Each of the twelve teeth in a stator needs a cap on its rear end that carries the coil's turns and presents the wire ends to a circuit board. Heights run from the end of the iron, radii from the motor axis. The tooth is 11 mm wide between radii 42.4 and 52.8, with a 2.04 mm hole at radius 54.6. The rotor turns in the iron's bore, 41.2 in radius, and the cap must stay outside it. Slot film, 0.25 thick, lines its flanks and runs on 2.5 high. The coil is 26 turns in four layers, 1.38 mm over the enamel. Its ends must rise at 54 mm radius, 6.45 to one side of the tooth's centre and 10.65 to the other. The board's underside lies at 14.5; it is 1.6 thick, has a 2.2 mm notch at radius 54.6 over each tooth, and the wires stand 1.2 above it. Resin is later cast round it all, 2.2 deep over the board. Winding pulls the wire tight, and the finished coil reaches about 120 °C. The need is 480,000 a year.

Two wire ends must enter two small board holes on every tooth, so they have to be held upright in place. PPS with 40% glass stays stiff at 120 °C and fills thin walls. At 480,000 a year it is moulded, parted at the face that lies on the iron.

The wire turns on a saddle with 5.3 mm corners. The saddle is hollowed to a 1.3 mm wall, which avoids a thick core that would sink. Cheeks 14.5 mm high hold the layers between them and support the board.

The outer cheek is split by two slots for the wire ends, which the draft widens from 1.45 mm at the foot to 1.7 at the board. Its lowest 2.5 mm stays whole and backs the film. The slots are open toward the axis and away from it, so they hold the wires only sideways. Lips across the mouths toward the axis would have to start above the wire's bend, which passes in below them, and each end would then have to be threaded through a closed hole instead of laid in its slot. But the board's 1.6 mm holes leave a 1.38 mm wire only 0.11 mm a side, so a comb in the assembly fixture holds the ends at 54 mm radius. Its notched jaws, 1.5 mm thick, lie on the cheeks, close on each wire from both sides and leave 1.3 mm of it standing. Once the board has taken these tips, the jaws open and slide outward from under it, and the board goes down onto the cheeks.

A tapered peg below fits the hole in the iron. Another above reaches 3.8 mm past the cheek, 1 mm higher than the wires, so the board finds the peg first and wires that stand true are not bent.

The part in build123d (millimetres):

```python
"""Lead insulator. The rear cap. Two slots steady the coil's ends sideways, and a pointed peg, taller than they, meets the connection board first."""

from math import copysign, radians, sqrt, tan
from build123d import *

DRAFT = 1
TOOTH_W = 11
TIP_X = 42.4
YOKE_X = 52.8
FILM_T = 0.25
CUFF = 2.5
SADDLE_R, SADDLE_WALL, SHOULDER_Z, CHEEK_H, CHEEK_DRAFT = 5.3, 1.3, 2, 14.5, 0.6
INNER_CHEEK_T = 1.1
INNER_CHEEK_Y = 10.8
OUTER_CHEEK_T = 1.3
LEAD_CHEEK_Y = 12.5
PEG_X = 54.6
PEG_D = 2
PEG_IN = 3
PEG_BOSS_R = 1.4
WIRE_PITCH = 1.4
END_R = 54  # the fixture's comb holds the coil's ends on this circle until the board has taken them
END_OUT = 1.2
BOARD_T = 1.6
POT_COVER = 2.2
BASE = (Align.CENTER, Align.CENTER, Align.MIN)
CUT = Mode.SUBTRACT


def lean(depth, angle=DRAFT):
    return depth * tan(radians(angle))


def drafted(sketch, height, angle=DRAFT, rounded=0):
    """Each region of the sketch raised along z (or sunk, for a negative height), its walls leaning in by the angle and its end rounded."""
    prisms = []
    for region in sketch.faces():
        with BuildPart() as prism:
            extrude(region, amount=height, dir=(0, 0, 1))
            walls = [face for face in prism.faces() if abs(face.normal_at().Z) < 0.5]
            draft(walls, Plane((0, 0, region.center().Z), z_dir=(0, 0, copysign(1, height))), angle)
            if rounded:
                fillet(prism.faces().sort_by(Axis.Z)[-1 if height > 0 else 0].edges(), rounded)
        prisms.append(prism.part)
    return prisms


LAYER_Y = [TOOTH_W / 2 + FILM_T + WIRE_PITCH * (layer + 0.5) for layer in range(4)]
COIL_START, COIL_FINISH = [Vector(sqrt(END_R**2 - y**2), y) for y in (LAYER_Y[0], -LAYER_Y[-1])]
SADDLE_H = SHOULDER_Z + TOOTH_W / 2 + FILM_T


def arch(inset):
    """The saddle that the first layer turns on, less this wall."""
    half, high = TOOTH_W / 2 - inset, SADDLE_H - inset
    with BuildPart() as saddle:
        with BuildSketch(Plane.YZ.offset(TIP_X - 0.5)) as section:
            Polygon((-half, 0), (half, 0), (half - lean(high, CHEEK_DRAFT), high), (lean(high, CHEEK_DRAFT) - half, high), align=None)
            fillet(section.vertices().group_by(Axis.Y)[-1], SADDLE_R - inset)
        extrude(amount=YOKE_X - TIP_X + 1)
    return saddle.part


def saddle_hollow():
    with BuildSketch() as between_cheeks:
        with Locations(((TIP_X + YOKE_X) / 2, 0)):
            Rectangle(YOKE_X - TIP_X, TOOTH_W)
    return drafted(between_cheeks.sketch, SADDLE_H)[0] & arch(SADDLE_WALL)


def end_cap(posts, boss_h):
    """A hollow saddle between two cheeks. It stands inside the liners' cuffs, on a peg in the stack; the outer cheek is made of these posts (y from, to)."""
    with BuildPart() as cap:
        add(arch(0))
        with BuildSketch():
            with Locations((TIP_X - INNER_CHEEK_T / 2, 0)):
                Rectangle(INNER_CHEEK_T, 2 * INNER_CHEEK_Y)
            for y0, y1 in posts:
                with Locations((YOKE_X + OUTER_CHEEK_T / 2, (y0 + y1) / 2)):
                    Rectangle(OUTER_CHEEK_T, y1 - y0)
        extrude(amount=CHEEK_H, taper=CHEEK_DRAFT)
        with BuildSketch():
            with Locations((YOKE_X + OUTER_CHEEK_T / 2, 0)):
                Rectangle(OUTER_CHEEK_T, 2 * posts[-1][1])
        extrude(amount=CUFF, taper=CHEEK_DRAFT)
        with Locations((PEG_X, 0)):
            Cone(PEG_BOSS_R, PEG_BOSS_R - lean(boss_h, CHEEK_DRAFT), boss_h, align=BASE)
            Cone(PEG_D / 2 - 0.15, PEG_D / 2, PEG_IN, align=(Align.CENTER, Align.CENTER, Align.MAX))
        add(saddle_hollow(), mode=CUT)
    return cap.part


edges = [-LEAD_CHEEK_Y, *[end.Y + side * WIRE_PITCH / 2 for end in (COIL_FINISH, COIL_START) for side in (-1, 1)], LEAD_CHEEK_Y]
with BuildPart() as cap:
    add(end_cap(list(zip(edges[::2], edges[1::2])), CHEEK_H))
    with Locations((PEG_X, 0, CHEEK_H)):
        Cone(PEG_D / 2, PEG_D / 2 - lean(BOARD_T + END_OUT), BOARD_T + END_OUT, align=BASE)
    with Locations((PEG_X, 0, CHEEK_H + BOARD_T + END_OUT)):
        Cone(PEG_D / 2 - lean(BOARD_T + END_OUT), PEG_D / 4, POT_COVER - END_OUT, align=BASE)

result = cap.part
```
